Motor power enters a robot through one box behind its base. With x toward the robot and the origin at the middle of the box's underside, a size 24B bulkhead connector (112 x 36 mm window, four M4 at ±65, ±16) faces backward at height 76. Opposite leave three 17.5 mm cables by M25 x 1.5 glands, 29 across flats, and three 11 mm cables by M20 x 1.5 glands, 24 across flats; each gland lands its cable's screen on the box. The shelf below has M6 threads at y ±94. A cable tray ends at y −140 and another box, machined from the same casting, begins at y 135. The box needs an earth point inside and one outside, a removable lid and IP65 protection. Build quantity: 400 a year.

The screens end on this box, so it must conduct all round and take threads in its walls. A sand casting in aluminium A356 does both. A pattern with straight outer walls, 143 mm high as cast, would tear the mould, so it parts at half height with 1 degree of draft each way, which adds 1.2 mm to each side at the middle. The glands and the connector would seal poorly on rough cast faces, so those two are cast with 3 mm more and milled flat to a length of 210 mm.

It measures 210 x 232 x 140 mm, 230 wide at floor and rim, and at half height over 17 mm are left to the next box. The milled walls are 7 mm thick, which gives the M20 and M25 glands almost five turns of thread. The large glands sit 40 apart at height 92 and the small ones 36 apart at height 56, so a spanner-width nut turns clear of its neighbour.

The lid seats on four corner bosses, and the rim round them lies 2 mm lower. A 3 mm foam gasket is therefore squeezed by a third, however hard the screws are tightened. The lid's screws pass inside the gasket and the two foot screws through the floor, so all six take bonded sealing washers. The two on the floor would otherwise seal on rough cast metal, so it is spot-faced there, 14 mm across and 0.5 mm deep. Inside, a post by the gland wall takes the earth screw at height 44. A second M6 thread, low on the outside of that wall, takes the strap to the base. Six short posts, 11 high, also stand on the floor. They carry a board in the other box, and nothing in this one.

The model, in FreeCAD:

```python
"""Junction box."""

import math
import FreeCAD as App
import Part
from FreeCAD import Vector

STOCK = 3  # on cast faces that are machined
PITCH = 1  # of M6
CLEAR = 6.6  # for M6


def grid(us, vs):
    return [(u, v) for u in us for v in vs]


BOX_LENGTH = 210
BOX_WIDTH = 230
BOX_HEIGHT = 140
BOX_WALL = 7
BOX_PORT_Z = 76
# threads of the EMC cable glands, IP68: each seals one cable and lands its screen on the box
MAIN_GLAND = 25
WRIST_GLAND = 20
BOARD_Z = 18
BOARD_SCREWS = grid((-50, 50), (-75, 0, 75))
SOCKET_WINDOW = (112, 36, 6.5)  # for a size 24B bulkhead housing
EARTH_AT = (90, -70)
EARTH_Z = 44
GASKET_ROOM = 2
BOX_DRAFT = math.tan(math.radians(1))  # of the outer walls, each way from half height
SPOT_FACE = 0.5  # deep, under the sealing washers on the cast floor
LID_SCREWS = grid((-92, 92), (-102, 102))
FEET = [(0, -94), (0, 94)]

BOX_PLAN = (BOX_LENGTH, BOX_WIDTH, 14)
CAST_PLAN = (BOX_LENGTH + 2 * STOCK, BOX_WIDTH, 14 + STOCK)  # with stock on the gland and connector faces


def outline(plan, z, by=0):
    """A rounded rectangle (length, width, radius) at height z, moved inward."""
    x, y, r = plan[0] / 2 - by, plan[1] / 2 - by, plan[2] - by
    s = r * (1 - math.sqrt(0.5))
    points = [Vector(u, v, z) for u, v in (
        (-x + r, -y), (x - r, -y), (x - s, -y + s),
        (x, -y + r), (x, y - r), (x - s, y - s),
        (x - r, y), (-x + r, y), (-x + s, y - s),
        (-x, y - r), (-x, -y + r), (-x + s, -y + s),
    )]
    edges = []
    for k in range(0, 12, 3):
        edges.append(Part.LineSegment(points[k], points[k + 1]).toShape())
        edges.append(Part.Arc(points[k + 1], points[k + 2], points[(k + 3) % 12]).toShape())
    return Part.Wire(edges)


def tapped(at, into, depth):
    """The tool for a blind M6 hole: thread, core and drill point."""
    core, deep = (6 - PITCH) / 2, depth + 3 * PITCH
    thread = Part.makeCylinder(3, depth + 0.5, at - into * 0.5, into)
    drill = Part.makeCylinder(core, deep, at, into)
    point = Part.makeCone(core, 0, core * math.tan(math.radians(20)), at + into * deep, into)
    return thread.multiFuse([drill, point])


def box_skin():
    sections = ((0, 0), (BOX_HEIGHT / 2, BOX_HEIGHT / 2), (BOX_HEIGHT + STOCK, -STOCK))
    return Part.makeLoft([outline(CAST_PLAN, z, -run * BOX_DRAFT) for z, run in sections], True, True)


def box_rooms():
    rooms = Part.Face(outline(BOX_PLAN, BOX_WALL, BOX_WALL)).extrude(Vector(0, 0, BOX_HEIGHT + 20))
    rooms = rooms.makeFillet(4, [e for e in rooms.Edges if e.CenterOfMass.z < BOX_WALL + 1])
    bosses = []
    for x, y in LID_SCREWS:
        boss = Part.makeCylinder(10, BOX_HEIGHT, Vector(x, y, BOX_HEIGHT - 28))
        bosses.append(boss.makeFillet(4, [e for e in boss.Edges if e.CenterOfMass.z < BOX_HEIGHT - 27]))
    for x, y in BOARD_SCREWS:
        bosses.append(Part.makeCone(7, 5, BOARD_Z, Vector(x, y, 0)))
    bosses.append(Part.makeCone(12, 10, EARTH_Z, Vector(*EARTH_AT, 0)))
    return rooms.cut(bosses)


box = box_skin().cut(box_rooms())

# the gland and connector faces are milled flat
box = box.common(Part.makeBox(BOX_LENGTH, 2 * BOX_WIDTH, BOX_HEIGHT + 10, Vector(-BOX_LENGTH / 2, -BOX_WIDTH, -10)))

# the lid seats on the corners, the gasket on the rim
rim_z = BOX_HEIGHT - GASKET_ROOM
rim = Part.makeBox(BOX_LENGTH + 20, BOX_WIDTH + 20, 10, Vector(-BOX_LENGTH / 2 - 10, -BOX_WIDTH / 2 - 10, rim_z))
rim = rim.cut(Part.Face(outline(BOX_PLAN, rim_z - 1, BOX_WALL + 1)).extrude(Vector(0, 0, 12)))
box = box.cut(rim)

length, height, r = SOCKET_WINDOW
window = Part.makeBox(BOX_WALL + 2, length, height, Vector(-BOX_LENGTH / 2 - 1, -length / 2, BOX_PORT_Z - height / 2))
window = window.makeFillet(r, [e for e in window.Edges if e.BoundBox.XLength > BOX_WALL])
box = box.cut(window)

down = Vector(0, 0, -1)
tools = [tapped(Vector(x, y, BOX_HEIGHT), down, 14) for x, y in LID_SCREWS]
for x, y in FEET:
    drill = Part.makeCylinder(CLEAR / 2, BOX_WALL + 2, Vector(x, y, -1))
    tools.append(drill.fuse(Part.makeCylinder(7, SPOT_FACE + 1, Vector(x, y, BOX_WALL - SPOT_FACE))))
tools.append(tapped(Vector(BOX_LENGTH / 2, EARTH_AT[1], 16), Vector(-1, 0, 0), 13))  # strap
tools.append(tapped(Vector(*EARTH_AT, EARTH_Z), down, 14))  # earth

# socket screws
for y, z in grid((-65, 65), (-16, 16)):
    tools.append(Part.makeCylinder(2, BOX_WALL + 2, Vector(-BOX_LENGTH / 2 - 1, y, BOX_PORT_Z + z), Vector(1, 0, 0)))

# main glands and wrist glands
for thread, spots in ((MAIN_GLAND, grid((-40, 0, 40), [16])), (WRIST_GLAND, grid((-36, 0, 36), [-20]))):
    for y, z in spots:
        tools.append(Part.makeCylinder(thread / 2, BOX_WALL + 2, Vector(BOX_LENGTH / 2 + 1, y, BOX_PORT_Z + z), Vector(-1, 0, 0)))

result = box.cut(tools).removeSplitter()
Part.show(result)
```
